The hollow base of a ceiling-hung robot is open at its mounting face, and dust from above must stay out of the wiring. Design the lid that closes it. It lies in a round recess, 222 mm across and 5 mm deep, over an opening of 180 mm. The recess floor has eight M4 threads on a 206 mm circle, the first at 22.5° from straight ahead. The flange round it is only 220 mm wide at the middle of each side, so the recess breaks out there. A flat steel pedestal is bolted against the mounting face, and nothing may touch it. The lid carries no load; 400 are needed yearly.

With no load to carry, this is a flat disc of 1.5 mm DC01, laser-cut, tumbled and zinc-plated.

Its thickness matters only under the pedestal. Sheet and M4 button heads stack up to 1.5 + 2.2 = 3.7 mm, so they stay 1.3 mm below the mounting face.

The diameter is 217 mm. That leaves 2.5 mm of play all round in the recess and keeps the edge 1.5 mm inside the flange where the recess breaks out, so no sharp rim stands proud of the base's sides. Outside the screw circle 5.5 mm of sheet remain, and the lid overlaps the opening's rim by 18.5 mm all round. The eight holes are 4.5 mm, ordinary clearance for M4, which lets the lid find its place without a fitted edge.

The part in FreeCAD (millimetres):

```python
"""Top lid."""

import math
import FreeCAD as App
import Part
from FreeCAD import Vector

CLEAR = {3: 3.4, 4: 4.5, 5: 5.5, 6: 6.6, 8: 9}  # ISO 273 clearance holes


def polar(r, angle):
    return r * math.cos(math.radians(angle)), r * math.sin(math.radians(angle))


def circle_of(count, d, start=0):
    return [polar(d / 2, start + 360 * k / count) for k in range(count)]


TOP_LID = 217
LID_SHEET = 1.5
TOP_LID_TAPS = circle_of(8, 206, 22.5)

lid = Part.makeCylinder(TOP_LID / 2, LID_SHEET)
holes = [Part.makeCylinder(CLEAR[4] / 2, LID_SHEET, Vector(x, y, 0)) for x, y in TOP_LID_TAPS]

result = lid.cut(holes)
Part.show(result)
```
